This is the outer cover of a robot's hinged lid, 100 a year, with little money for tools. Heights are above the flat frame it is screwed to; x runs rearward from the body's centre. It sits inside a body rim of 510 × 350 mm and is notched for two hinge knuckles on a pin at x = 247, y = ±35. M4 screws from under the frame hold it by eight blocks bonded inside its foot, at x = ±75, y = ±147 and at x = ±217, y = ±66. At x = -244, y = 0 an M4 security screw passes the ledge into the frame; with it out, a 3 mm rod reaches the latch when power is lost.

A lidar seat with an 83 mm spigot and a 108 mm foam-sealed flange lands at x = 15, height 124. Its bridge below, 80 mm long, is 96 mm wide at height 119 and 278 mm at the frame. A 22 mm panel stop button with a 27 mm flange sits at x = 158, height 104, tilted 25° rearward. Three cameras, 40 mm apart, look forward and 28° up through x = -220, height 41, behind 16 mm windows. Radio aerials work underneath. Rain and dripping alcohol fall on it.

The aerials rule out metal, and a hundred a year rules out a large mould, so I form the dome from 3 mm PC-ABS. Its sides lean in all round, and it lifts straight off the tool. Alcohol attacks this plastic under stress, so drips are to be tried on the first one.

At the foot a flat ledge, 505 × 345 mm, leaves 2.5 mm to the body's rim and is notched round the knuckles. The sides then rise clear of the bridge to height 124, where an 84 mm opening takes the spigot with 0.5 mm to spare. The bridge carries the lidar, so the skin only has to meet the foam.

A curved skin would not seal under the stop button, so a flat land of 34 mm is formed there. The camera ports are drilled square to the skin, not along the cameras' axes, so that round windows lie flush.

CAD program (FreeCAD, mm):

```python
"""Dome. Its z runs up from the floor under the robot; the top of the frame, from which the brief counts heights, is z = 512."""

import math
import FreeCAD as App
import Part
from FreeCAD import Vector

SKIN = 3  # wall of the formed covers
CLEAR = {3: 3.4, 4: 4.5, 5: 5.5, 6: 6.6}  # ISO 273 medium
PANEL_HOLE = 22.4
BODY_L = 530
BODY_W = 370
BODY_CORNER = 122
BODY_END_R = 600
RIM_Z = 515
LEDGE_INSET, LEDGE_NOTCH, DOME_TOP = 12.5, 5.5, 636
LIDAR_X = 15
DOME_ROWS = [(505, 0, 241, 166, 3.15), (544, 0, 227, 155, 2.95), (574, 1, 206, 140, 2.75), (599, 4, 177, 121, 2.55),
             (618, 8, 140, 99, 2.35), (630, 12, 100, 79, 2.15), (DOME_TOP, LIDAR_X, 62, 62, 2.0)]
LID_TOP = RIM_Z - SKIN
SEAT_SPIGOT = 83
STOP_AT, STOP_TILT, STOP_LAND = (158, 0, 616), 25, 34
CAMERA_Z, CAMERA_PITCH, CAMERA_TILT, CAMERA_BACK, CAMERA_PORT = 553, 40, 28, 42, 16
CAMERA_AIM_X = -220
HINGE_X = 247
HINGE_Y = 35
RELEASE_X = -244


def circle_of(count, radius, start=0):
    turns = [math.radians(start + 360 * k / count) for k in range(count)]
    return [(radius * math.cos(turn), radius * math.sin(turn)) for turn in turns]


def rod(d, z0, z1, x=0, y=0):
    return Part.makeCylinder(d / 2, z1 - z0, Vector(x, y, z0))


def plan(inset, z=0):
    """The body's outline from above: straight sides, round corners, bowed ends."""
    y = BODY_W / 2 - BODY_CORNER
    bow = Vector(math.sqrt((BODY_END_R - BODY_CORNER) ** 2 - y ** 2), y, 0)
    centre, r = Vector(BODY_L / 2 - BODY_END_R, 0, 0) + bow, BODY_CORNER - inset
    out, across = Vector(bow).normalize(), Vector(0, 1, 0)
    corner = [centre + way * r for way in (out, (out + across).normalize(), across)]
    end = [*((p.x, -p.y) for p in corner[::-1]), (BODY_L / 2 - inset, 0), *((p.x, p.y) for p in corner)]
    edges = []
    for side in (1, -1):
        points = [Vector(side * px, side * py, z) for px, py in end]
        edges += [Part.Arc(*points[k:k + 3]).toShape() for k in (0, 2, 4)]
        edges.append(Part.makeLine(points[-1], Vector(-points[-1].x, points[-1].y, z)))
    return Part.Face(Part.Wire(edges))


def oval(z, x, a, b, n):
    points = []
    for c, s in circle_of(32, 1):
        r = (abs(c) ** n + abs(s) ** n) ** (-1 / n)
        points.append(Vector(x + a * r * s, b * r * c, z))
    curve = Part.BSplineCurve()
    curve.interpolate(Points=points, PeriodicFlag=True, Parameters=[float(k) for k in range(33)])
    return Part.Wire([curve.toShape()])


def stop_place():
    return App.Placement(Vector(*STOP_AT), App.Rotation(Vector(0, 1, 0), STOP_TILT))


def dome_form(wall=0):
    """The dome as a solid, less a wall, with the flat land for the stop button."""
    rows = []
    for k, (z, x, a, b, n) in enumerate(DOME_ROWS):
        low, high = DOME_ROWS[max(k - 1, 0)], DOME_ROWS[min(k + 1, len(DOME_ROWS) - 1)]
        leans = [math.atan2(low[i] - high[i], high[0] - low[0]) for i in (2, 3)]
        drop = wall if z == DOME_TOP else wall * sum(map(math.sin, leans)) / 2
        da, db = ((wall - drop * math.sin(lean)) / math.cos(lean) for lean in leans)
        rows.append((z - drop, x, a - da, b - db, n))
    land = STOP_LAND / 2 - wall * math.tan(math.pi / 12)
    form = Part.makeLoft([oval(*row) for row in rows], True, False, False, 8)
    boss = Part.makeCone(land + 13, land, 7.5, Vector(0, 0, -wall - 7.5))
    return form.fuse(boss.transformed(stop_place().toMatrix())).removeSplitter()


def camera_ports(form):
    """Where each camera's axis leaves the dome, square to its skin."""
    # the cameras look up along this direction, at faces
    look = Vector(-math.cos(math.radians(CAMERA_TILT)), 0, math.sin(math.radians(CAMERA_TILT)))
    centre = Vector(CAMERA_AIM_X, 0, CAMERA_Z) - look * CAMERA_BACK
    skin = max((f for f in form.Faces if isinstance(f.Surface, Part.BSplineSurface)), key=lambda f: f.Area)
    ports = []
    for k in (-1, 0, 1):
        eye = centre + Vector(0, -k * CAMERA_PITCH, 0)
        sight = Part.makeLine(eye, eye + look * 100).common(form)
        point = min((v.Point for v in sight.Vertexes), key=lambda p: p.x)
        normal = skin.normalAt(*skin.Surface.parameter(point))
        ports.append(App.Placement(point, App.Rotation(Vector(0, 0, 1), normal)))
    return ports


def lid_plate(inset, notch):
    """The body's outline, notched for the hinges' knuckles to so far ahead of their axis."""
    plate = plan(inset, LID_TOP).extrude(Vector(0, 0, SKIN))
    for side in (-1, 1):
        knuckle = Part.makeBox(40, 50, SKIN, Vector(HINGE_X - notch, side * HINGE_Y - 25, LID_TOP))
        upright = [e for e in knuckle.Edges if e.BoundBox.ZLength > SKIN / 2]
        plate = plate.cut(knuckle.makeFillet(5.5, upright))
    return plate


form = dome_form()
dome = form.cut(Part.makeBox(600, 400, 100, Vector(-300, -200, LID_TOP + 1 - 100)))
plate = lid_plate(LEDGE_INSET, LEDGE_NOTCH)
plate = plate.cut(rod(CLEAR[4], LID_TOP, LID_TOP + SKIN, RELEASE_X))
dome = dome.fuse(plate).removeSplitter()
dome = dome.cut(dome_form(SKIN))
dome = dome.cut(rod(SEAT_SPIGOT + 1, DOME_TOP - 2 * SKIN, DOME_TOP + 1, LIDAR_X))
dome = dome.cut(rod(PANEL_HOLE, -3 * SKIN, 1).transformed(stop_place().toMatrix()))
for port in camera_ports(form):
    dome = dome.cut(rod(CAMERA_PORT, -2 * SKIN, 1).transformed(port.toMatrix()))

result = dome
Part.show(result)
```
